- Beats and wipes dirt from the floor into a vacuum robot's suction mouth; three sit on each roller.
- Datum: roller axis, and the right end of its 145 mm core.
- Core slot, full length: foot space 3.6 wide from radius 6.8 to 8.3, then a neck 1.8 wide out to the core's radius of 10. Flanges of radius 12 close both ends after assembly.
- Floor: 19 below the axis. Chamber wall: radius 21.
- At the right end another brush sweeps below the roller. Its bristles lie up to 1.2 above the floor and reach about 14 in from the end; the blade must not catch them.
- Speed 1,100 rpm; peak torque 0.14 N·m, which one blade may take alone.
- Grit, hair, damp crumbs; must stay flexible.
- 300,000 a year.

The section is the same along the whole length, so I extrude it in EPDM and cut it to 145 mm. No mould is needed.

A T-shaped foot, 3.2 mm wide and 1.1 mm high, lies in the slot with 0.2 mm of play on each side. It cannot pull out through the 1.8 mm neck, and the end flanges stop it lengthwise. No glue is needed.

The process sets that play. Even a close-tolerance rubber extrusion varies by about ±0.25 mm at this width. With only 0.05 mm on each side, the foot would be 3.5 mm wide and could come out at 3.75 mm, which jams in the 3.6 mm slot. With 0.2 mm, the widest foot, 3.45 mm, slides in, and the narrowest, 2.95 mm, still cannot pass the neck. As the roller spins, the foot moves out by this play, so the tip is drawn at radius 18.7 to run at 18.9; drawn at 18.9, it would run at 19.1 and scrape a hard floor.

The blade thins from 1.4 mm at the neck to 1 mm at its tip, so the bending spreads over its height instead of gathering at the neck. The tip runs at radius 18.9, 0.1 mm above a hard floor and 2.1 mm off the chamber, if the rubber comes out as drawn. But the 10.6 mm from the foot's shoulders to the tip varies by about ±0.5 mm, so the tallest blades run at 19.4: still 1.6 mm off the chamber, but 0.4 mm too long for a hard floor. There they bend back and rub, which wears their tips. At peak torque the tip force is 0.14 / 0.0189 = 7.4 N, spread along the edge.

The right end is mitred at 58°. The blade reaches full height only 19 mm in, beyond the other brush's bristles.

CAD program (FreeCAD, mm):

```python
"""Roller blade."""

import math
import FreeCAD as App
import Part
from FreeCAD import Vector

BLADE_R = 18.9  # where the tip runs
BLADE_PLAY = 0.2  # of foot and stem in the slot, on each side; the spinning blade moves out by as much
ROLLER_X = (-78, 67)
ROLLER_CORE_R = 10
BLADE_MITRE = 58


def slab(corners, z0, z1):
    """Extrudes an outline from z0 to z1."""
    points = [Vector(x, y, z0) for x, y in corners]
    face = Part.Face(Part.makePolygon(points + points[:1]))
    return face.extrude(Vector(0, 0, z1 - z0))


ROLLER_LONG = ROLLER_X[1] - ROLLER_X[0]
SLOT_FOOT, SLOT_NECK, SLOT_R = 3.6, 1.8, (6.8, 8.3)


def tee(play, tip):
    """The foot and stem that slide in one of the core's slots; the stem ends at radius tip."""
    foot, neck = SLOT_FOOT / 2 - play, SLOT_NECK / 2 - play
    side = [(SLOT_R[0] + play, foot), (SLOT_R[1] - play, foot), (SLOT_R[1] - play, neck), (tip, neck)]
    return side + [(r, -w) for r, w in reversed(side)]


def blade_section():
    side = [*tee(BLADE_PLAY, ROLLER_CORE_R)[:4], (BLADE_R - BLADE_PLAY, 0.5)]
    return side + [(r, -w) for r, w in reversed(side)]


blade = slab(blade_section(), 0, ROLLER_LONG)

# The wedge below the mitre
mitre_top = (BLADE_R - SLOT_R[0]) * math.tan(math.radians(BLADE_MITRE))
wedge = Part.Face(Part.makePolygon([
    Vector(SLOT_R[0], -SLOT_FOOT / 2, 0),
    Vector(BLADE_R, -SLOT_FOOT / 2, 0),
    Vector(BLADE_R, -SLOT_FOOT / 2, mitre_top),
    Vector(SLOT_R[0], -SLOT_FOOT / 2, 0),
])).extrude(Vector(0, SLOT_FOOT, 0))

result = blade.cut(wedge)
Part.show(result)
```
